Two AAA cells lie side by side in a remote's plastic battery bay, and this piece joins them in series at one end, carrying 0.15 A. The bay is 28.9 mm wide, with the cells centred 9 mm either side of its middle and 5.25 mm from its roof; the side walls meet the roof in a radius of 0.6 mm. A slot 0.44 mm wide at the end wall is open away from the roof; only two keepers form it, one in each corner, 0.8 mm wide and 2.5 mm high from the roof. One cell's cap presses on the piece directly, the other cell through a 5.5 mm coil spring that is soldered to it, and it must stay put while cells are changed; 100,000 a year go in by hand.

A flat plate is enough, since the separate coil spring supplies the pressure. It is blanked in one stroke from 0.4 mm spring steel, which fits the 0.44 mm slot, and is nickel plated so that it takes solder and makes a clean contact.

The plate is 28.8 mm wide, 0.05 mm short of the wall at each side. It stands 8 mm high from the roof, which just covers the spring: 5.25 mm to its centre plus 2.75 mm of radius.

Nothing else holds it in the slot's open direction, so each edge has a barb 0.25 mm proud, between 0.6 and 3.9 mm from the foot. It bites about 0.2 mm into the plastic. Its sloping front lets a thumb push the plate home. The foot's corners are rounded by 0.55 mm and the upper ones by 1 mm.

CAD program (FreeCAD, mm):

```python
"""Bridge contact."""

import math

import FreeCAD as App
import Part
from FreeCAD import Vector

WALL = 1.2
CORNER = WALL / 2
POCKET_W = 10.9
CELL_Y = 9.0
CONTACT_T = 0.4
CONTACT_H = 8.0
BAY_HALF = CELL_Y + POCKET_W / 2
BARB = (0.25, 0.6, 1.6, 3.6)


def both_halves(half):
    return half + [(-x, y, r) for x, y, r in half[::-1]]


def bridge_outline():
    """Corners (x, y, radius); y = 0 stands on the bay's roof, and two barbs bite into its walls."""
    x = BAY_HALF - 0.05
    return both_halves([(x, 0, CORNER - 0.05), (x, BARB[1], 0.2), (x + BARB[0], BARB[2], 0.2), (x + BARB[0], BARB[3], 0.2), (x, BARB[3] + 0.3, 0.2), (x, CONTACT_H, 1)])


def rounded_face(corners):
    """Flat face through the corners (x, y, radius), each rounded by its radius."""
    points = [Vector(x, y, 0) for x, y, r in corners]
    arcs = []
    for i, (x, y, r) in enumerate(corners):
        p = points[i]
        u = (points[i - 1] - p).normalize()
        v = (points[(i + 1) % len(points)] - p).normalize()
        half_angle = u.getAngle(v) / 2
        setback = r / math.tan(half_angle)
        middle = p + (u + v).normalize() * (r / math.sin(half_angle) - r)
        arcs.append((p + u * setback, middle, p + v * setback))

    edges = []
    for i, (start, middle, end) in enumerate(arcs):
        edges.append(Part.Arc(start, middle, end).toShape())
        edges.append(Part.LineSegment(end, arcs[(i + 1) % len(arcs)][0]).toShape())
    return Part.Face(Part.Wire(edges))


corners = bridge_outline()

result = rounded_face(corners).extrude(Vector(0, 0, CONTACT_T))
Part.show(result)
```
